A drum rolled into a solvent cabinet must come to rest in the same place each time, without a catch. It stops against a curved cradle at mid-height, of which this part is the face that it touches.

- The cradle is a 3 mm shelf in 304 stainless with a round cut-out of R300 mm. Datum: the cut-out's centre and the shelf's underside.
- The shelf's front edge is 110 mm behind the centre. Upright plates 3 mm thick hang under that edge.
- Drum: 585 mm in diameter, up to 300 kg, up to 7.5 mm off centre to either side.
- The rollers under it fall 1.5 mm in 110 mm toward the cradle. Expect knocks as it arrives.
- A sensor barrel, 18 mm in diameter, looks at the drum from the rear middle, its axis 57 mm below the datum.
- NMP may splash it.
- Two bays, 80 pieces a year.

A resting drum leans on the cradle with only 300 kg x 9.81 x 1.5 / 110 = 40 N, but it arrives with a knock. The shelf's bare edge would meet the drum's thin wall over 3 mm of height. A band under that edge spreads the knock over 45 mm and stiffens the shelf.

It is a strip of 3 mm 304, laser-cut and rolled to an inside radius of 300 mm, in line with the shelf's cut-out. It is welded to the shelf, which is the same steel. The drum's radius is 292.5 mm, so a drum that stands 7.5 mm off centre still enters.

The 45 mm height is limited by the sensor. The top of its barrel lies 57 − 9 = 48 mm below the shelf, so 3 mm stay free.

The band covers 134 degrees. Its ends lie 117 mm behind the centre, which keeps them 4 mm clear of the plates under the front edge and still backs nearly the whole curve.

The model, in FreeCAD:

```python
"""Cradle band."""

import FreeCAD as App
import Part
from FreeCAD import Vector

PLATE = 3
CRADLE_R = 300
CRADLE_H = 45
CRADLE_ARC = 134


def make_cradle_band():
    base = Vector(0, 0, -CRADLE_H)
    axis = Vector(0, 0, 1)
    sector = Part.makeCylinder(CRADLE_R + PLATE, CRADLE_H, base, axis, CRADLE_ARC)
    sector.rotate(Vector(0, 0, 0), axis, 90 - CRADLE_ARC / 2)
    return sector.cut(Part.makeCylinder(CRADLE_R, CRADLE_H, base, axis))


result = make_cradle_band()
Part.show(result)
```
